To climb and dive, a robotic fish of about 345 g tilts a fin on each flank. Design that fin, one shape for both sides if possible.

Datum: the fin's turning axis, with 0 at the fin's root and plus outward.

- Drive: a two-arm nylon servo horn, 18 long, 3.6 wide and 1.5 thick, lying from 0 to 1.5. It has a 7 mm hub and a small hole in each arm. Its screw head, 3.8 wide, reaches up to 2.
- Torque: 0.15 N m when stalled.
- Travel: ±45°.
- Under the root, at -0.5, ends a round neck 13 wide. An O-ring in its 9.5 mm bore must not creep out.
- Reach: at most 49 mm from the root.
- Swimming speed: about 0.26 m/s in fresh water.
- The fish floats neutrally, so the fin should add hardly any weight in water.
- Ten a year.

A symmetrical foil works the same either way up, so one part serves both flanks. It spans 42 mm. The chord falls from 32 at the root to 9.6 toward a rounded tip, and the leading edge is swept by 36°. That gives about 42 × 20.8 = 870 mm² of area.

The axis lies 13.5 behind the root's leading edge, where the foil is near its full 6.7 mm of thickness and has room for the horn. The arms sink into a pocket 1.5 deep with 0.2 mm of glue gap. Stalled, they press on its walls with 150 / 14 = 11 N each, so the shape carries the torque and the glue only keeps the fin on. A recess 4.2 wide clears the screw head.

A rounded boss, 10 mm wide, thickens the root round the hub. The flat root covers the neck's bore and keeps the O-ring in.

It is ABS, printed upright on its root and solid. Its volume of about 3.2 cm³ weighs 3.3 g at 1.04 g/cm³, and the water carries 3.2 g of that. A light fill would make the fin float by about 1 g, until water seeped in between the layers and upset the trim.

The model, in build123d:

```python
"""Side fin. Z runs outward along the turning axis, from the seat of the servo's ears: the root, the brief's 0, is at z = 13."""

import math
from types import SimpleNamespace
from build123d import *

FIN_SERVO = SimpleNamespace(
    length=22, width=11, ears=32, ear_w=5.5, ear_t=1.5, pitch=28, across=0, hole=2.3, up=4.5, down=12.5, axis=5.5,
    collar=10, collar_h=4, gear=5, spline=4, teeth=21, spline_h=3, screw=2, wire=0.9, outlet=2.2)
HORN_GAP = 0.5  # between a servo's collar and its horn
FIN_HORN = SimpleNamespace(hub=7, height=5.5, t=1.5, d=18, arm=3.6, circle=14, holes=2, hole=1.2, floor=1.5, recess=4.2)  # stock nylon, two arms
PLAY = 0.25  # twice this is left free over the screw's head
FIN_HORN_Z = FIN_SERVO.up + FIN_SERVO.collar_h + HORN_GAP
FIN_ROOT_Z = FIN_HORN_Z + FIN_HORN.height - FIN_HORN.t  # the horn's arms are sunk in the fin's root, which keeps the O-ring in
HORN_GLUE = 0.2  # round them
FIN_BOSS_D, FIN_BOSS_L, FIN_BOSS_WAIST = 10, 15, 3
FIN_SPAN, FIN_AHEAD, FIN_CHORD, FIN_TAPER, FIN_SWEEP, FIN_THICK = 42, 13.5, 32, 0.3, 36, 0.21
BOTTOM = (Align.CENTER, Align.CENTER, Align.MIN)


def resampled(rows, count):
    """Rows at even steps along a smooth curve that never overshoots the given ones."""
    steps = [math.dist(a[:2], b[:2]) for a, b in zip(rows, rows[1:])]
    rates = [[(v - u) / h for u, v in zip(a, b)] for a, b, h in zip(rows, rows[1:], steps)]
    slopes = [rates[0], *([2 * p * q / (p + q) if p * q > 0 else 0 for p, q in zip(a, b)] for a, b in zip(rates, rates[1:])), rates[-1]]
    out = []
    for i in range(count):
        s, k = i * sum(steps) / (count - 1), 0
        while k < len(steps) - 1 and s > steps[k]:
            s, k = s - steps[k], k + 1
        t, h = s / steps[k], steps[k]
        out.append([(1 + 2 * t) * (1 - t) ** 2 * a + t * (1 - t) ** 2 * h * p + t * t * (3 - 2 * t) * b + t * t * (t - 1) * h * q
                    for a, b, p, q in zip(rows[k], rows[k + 1], slopes[k], slopes[k + 1])])
    return out


def oval(point, count=16):
    """A closed section through point(cos, sin)."""
    turns = [math.tau * (k + 1.5) / count for k in range(count)]
    return Wire([Edge.make_spline([Vector(point(math.cos(t), math.sin(t))) for t in turns], periodic=True, parameters=list(range(count + 1)))])


def foil(z, lead, trail, thick):
    """A symmetric foil section at height z, fullest ahead of its middle."""
    return oval(lambda c, s: ((lead + trail) / 2 + (trail - lead) / 2 * c, thick / 2 * s * (1 - 0.25 * c) / 1.03, z))


def spline_top(s):
    return s.up + s.collar_h + s.spline_h


FIN_SCREW_Z = spline_top(FIN_SERVO) + FIN_HORN.floor
CAP_M2 = (2, 3.8, 2)

rows = []
for share, cut in ((0, 1), (0.45, 1), (0.9, 1), (0.965, 0.85), (1, 0.45)):  # the tip is rounded off
    chord = FIN_CHORD * (1 - (1 - FIN_TAPER) * share)
    trail = -FIN_AHEAD + share * FIN_SPAN * math.tan(math.radians(FIN_SWEEP)) + chord * (1 - 0.2 * (1 - cut))
    rows.append((FIN_ROOT_Z + share * FIN_SPAN, trail - chord * cut, trail, FIN_THICK * chord * math.sqrt(cut)))
with BuildPart() as fin:
    add(Solid.make_loft([foil(*row) for row in resampled(rows, 20)]))
    with BuildSketch(Plane.YZ):  # boss round the horn's hub
        with Locations((0, FIN_ROOT_Z + FIN_BOSS_WAIST)):
            Ellipse(FIN_BOSS_D / 2, FIN_BOSS_L - FIN_BOSS_WAIST)
        with Locations((0, FIN_ROOT_Z)):
            Rectangle(FIN_BOSS_D, 2 * FIN_BOSS_L, align=(Align.MIN, Align.MIN), mode=Mode.INTERSECT)
    revolve(axis=Axis.Z)
    with BuildSketch(Plane.XY.offset(FIN_ROOT_Z)):  # pocket for the horn, whose arms turn the fin
        SlotOverall(FIN_HORN.d + 2 * HORN_GLUE, FIN_HORN.arm + 2 * HORN_GLUE)
        Circle(FIN_HORN.hub / 2 + HORN_GLUE)
    extrude(amount=FIN_HORN.t, mode=Mode.SUBTRACT)
    with Locations((0, 0, FIN_SCREW_Z)):  # over the screw's head
        Cylinder(FIN_HORN.recess / 2, CAP_M2[2] + 2 * PLAY, align=BOTTOM, mode=Mode.SUBTRACT)

result = fin.part
```
